A drone pilot's forward camera hangs between two upright posts, and this piece joins one side of it to one post. The pilot must be able to set height and tilt by hand, and both must then stay put.

The datum is the post's axis. The posts are 5 mm across, knurled, 22 mm apart, and 30 mm long between two plates. The camera body is 19 mm wide, centred between the posts and behind them. Its 14 mm lens looks forward between the posts. One M2 screw enters each side of the body, and the camera tilts up to 30 degrees about it.

Outboard, a duct leaves 9 mm beside the post but only 3 mm at 12 mm behind it and 1.8 mm at 18 mm. The camera weighs about 10 g, so a 10 g landing gives 1 N. One piece should serve both sides: 1,000 a year.

Friction does the holding, so the piece is soft: TPU, moulded upright. A sleeve 8.2 mm across has a 4.7 mm bore at its waist and grips the 5 mm post by stretch. At 10.8 mm high it has 19.2 mm of travel between the plates.

The lens needs 14 mm, so each sleeve has a flat 3.6 mm from its axis, which leaves 14.8 mm between the pair. A tab 2.4 mm thick runs aft, with its face 1.5 mm inboard of the axis, so two tabs stand 19 mm apart. It stays inside the narrow space beside the duct.

The M2 screw goes through a slot 11 to 14 mm behind the post. Sliding the camera back gives its corners room to tilt past the sleeves.

The shape is symmetrical about half height, where the mould parts. Turned over, it fits the other post.

CAD program (build123d, mm):

```python
"""Camera bracket. The camera lies on the +x side; turned over, the same piece serves the other post."""

from math import radians, tan
from build123d import *

POST_D = 5
FRONT_X = 11
M2_CLEAR = 2.2
GRIP, LEAD_IN = 0.3, 0.3  # a soft piece is stretched or squeezed by GRIP where it holds
DEEP_DRAFT = 1
BORE_DRAFT = 0.5
SLEEVE_D = 8.2
TIGHT_BORE = POST_D - GRIP
PILOT_W, LENS_GAP = 19, 14.8  # between the tabs, and between the flats of the sleeves
BRACKET_H = 10.8
TAB_L = 13.2
TAB_T = 2.4
TAB_NOSE, TAB_NOSE_R, TAB_SLOT = 18.6, 3.2, (11, 14)
TAB_FACE = FRONT_X - PILOT_W / 2


def outline(corners):
    """A face from corners (x, y, radius)."""
    with BuildSketch(mode=Mode.PRIVATE) as face:
        with BuildLine():
            FilletPolyline([c[:2] for c in corners], radius=[c[2] for c in corners], close=True)
        make_face()
    return face.sketch


def ease(length, draft):
    return length * tan(radians(draft))


def extrude_drafted(sketch, angle, up=0, down=0, mode=Mode.ADD):
    """Extrudes a private sketch up and down from its plane, with walls that lean in by the angle, or out if it is negative."""
    plane = sketch.workplanes[0]
    for face in sketch.sketch.faces():
        for length, lean in ((up, angle), (-down, -angle)):
            if length:
                with BuildPart(mode=Mode.PRIVATE) as block:
                    extrude(face, length, dir=plane.z_dir)
                    draft(block.faces().filter_by(plane, reverse=True), plane, lean)
                add(block.part, mode=mode)


def sleeve_bore(d, length, waist):
    """The room for a post: d across at the height waist, and wider toward both mouths, which have a lead-in."""
    def wall(z, more=0):
        return (d / 2 + ease(abs(z - waist), BORE_DRAFT) + more, z)

    with BuildPart(mode=Mode.PRIVATE) as bore:
        with BuildSketch(Plane.XZ):
            mouths = wall(0, LEAD_IN), wall(length, LEAD_IN)
            Polygon((0, 0), mouths[0], *[wall(z) for z in sorted({LEAD_IN, waist, length - LEAD_IN})], mouths[1], (0, length), align=None)
        revolve(axis=Axis.Z)
    return bore.part


waist = BRACKET_H / 2
with BuildPart() as bracket:
    with BuildSketch(Plane.XY.offset(waist), mode=Mode.PRIVATE) as plan:
        Circle(SLEEVE_D / 2)
        with Locations((FRONT_X - LENS_GAP / 2, 0)):
            Rectangle(SLEEVE_D, SLEEVE_D, align=(Align.MIN, Align.CENTER), mode=Mode.SUBTRACT)
        with Locations((TAB_FACE, 0)):
            Rectangle(TAB_T, TAB_NOSE, align=(Align.MAX, Align.MIN))
    extrude_drafted(plan, DEEP_DRAFT, waist, waist)
    with BuildSketch(Plane.YZ):
        add(outline([(-SLEEVE_D, 0, 0), (TAB_L, 0, 2), (TAB_NOSE, waist, TAB_NOSE_R), (TAB_L, BRACKET_H, 2), (-SLEEVE_D, BRACKET_H, 0)]))
        with Locations((sum(TAB_SLOT) / 2, waist)):
            SlotCenterToCenter(TAB_SLOT[1] - TAB_SLOT[0], M2_CLEAR, mode=Mode.SUBTRACT)
    extrude(amount=SLEEVE_D, both=True, mode=Mode.INTERSECT)
    add(sleeve_bore(TIGHT_BORE, BRACKET_H, waist), mode=Mode.SUBTRACT)

result = bracket.part
```
